Needed at 5,000 a year, this wheel takes the drive from a model servo's motor at 5:1 and hands it to a small pinion on which it is fixed for good. The motor pinion, 7.2 mm away, has 8 teeth of module 0.3 with a profile shift of +0.5 and gives 6.7 mN·m at stall; the wheel's own pinion has 11 teeth of module 0.3, shift +0.6, turned down to 3.6 mm over the tips where the wheel sits. It runs greased at 4,400 rpm in a gap 1.5 mm high, past a fixed post 6.3 mm from its axis.

Five times 8 gives 40 teeth, and 0.3 × 48 / 2 gives the 7.2 mm centres. A shift of -0.5 balances the pinion's. The tips come to 12.3 mm, which clears the post by 0.15 mm.

The tooth force is only 6.7 / 1.2 = 5.6 N, so a 1.0 mm face is enough and leaves running room in the gap.

The wheel is turned from 420 stainless, broached, hobbed, then hardened and tempered. Its hole copies the pinion's teeth. It is 0.02 mm tight over the tips, which centres and holds the wheel, and free on the flanks, so broach and hob need not agree exactly. The teeth carry the torque if the press fit slips.

The toothed hole is not ground after hardening, so the wheel may run slightly out of true. The outer teeth are thinned by 0.03 mm to keep the mesh from binding.

CAD program (FreeCAD, mm):

```python
"""First wheel."""

import math
import FreeCAD as App
import Part
from FreeCAD import Vector

PRESSURE_ANGLE, BACKLASH = 20, 0.006  # backlash: taken off each gear's teeth; the first two wheels have more, for their unground holes and the motor's play in its bore
WHEEL_1 = (0.3, 40, -0.5, 12.3, 0.03)  # module, teeth, shift, tip_d, backlash
PINION_1 = (0.3, 11, 0.6)  # module, teeth, shift
SEAT_PRESS, SEAT_FLANK_PLAY, SEAT_ROOT_PLAY = 0.02, 0.02, 0.1
WHEEL_1_W = 1.0
FIRST_SEAT_D = 3.6


def polar(radius, degrees):
    return Vector(radius * math.cos(math.radians(degrees)), radius * math.sin(math.radians(degrees)), 0)


def root_d(module, teeth, shift):
    return module * (teeth - 2.5 + 2 * shift)


def teeth_plan(module, teeth, shift, tip_d, backlash, root_play=0.0):
    """Involute teeth, the first on +x."""
    angle, pitch = math.radians(PRESSURE_ANGLE), 360 / teeth
    base, root, tip = module * teeth / 2 * math.cos(angle), (root_d(module, teeth, shift) + root_play) / 2, tip_d / 2
    start = max(base, root)

    def half(radius):
        roll = math.acos(base / radius)
        width = math.pi / 2 + 2 * shift * math.tan(angle) - backlash / module
        return math.degrees(width / teeth + math.tan(angle) - angle - math.tan(roll) + roll)

    flank = [(r, half(r)) for r in (start + (tip - start) * (k / 5) ** 2 for k in range(6))]
    foot, land = flank[0][1], flank[-1][1]

    def flank_edge(middle, side):
        curve = Part.BSplineCurve()
        curve.interpolate(Points=[polar(r, middle + side * a) for r, a in flank],
                          Parameters=[float(k) for k in range(len(flank))])
        return curve.toShape()

    edges = []
    for k in range(teeth):
        middle = k * pitch
        if start > root:
            edges.append(Part.makeLine(polar(root, middle - foot), polar(start, middle - foot)))
        edges.append(flank_edge(middle, -1))
        edges.append(Part.Arc(*[polar(tip, middle + a) for a in (-land, 0, land)]).toShape())
        edges.append(flank_edge(middle, 1))
        if start > root:
            edges.append(Part.makeLine(polar(start, middle + foot), polar(root, middle + foot)))
        edges.append(Part.Arc(*[polar(root, middle + a) for a in (foot, pitch / 2, pitch - foot)]).toShape())
    return Part.Face(Part.Wire(edges))


def toothed_hole():
    return teeth_plan(*PINION_1, FIRST_SEAT_D - SEAT_PRESS, BACKLASH - SEAT_FLANK_PLAY, SEAT_ROOT_PLAY)


wheel = teeth_plan(*WHEEL_1).extrude(Vector(0, 0, WHEEL_1_W))
wheel = wheel.cut(toothed_hole().extrude(Vector(0, 0, WHEEL_1_W)))

result = wheel
Part.show(result)
```
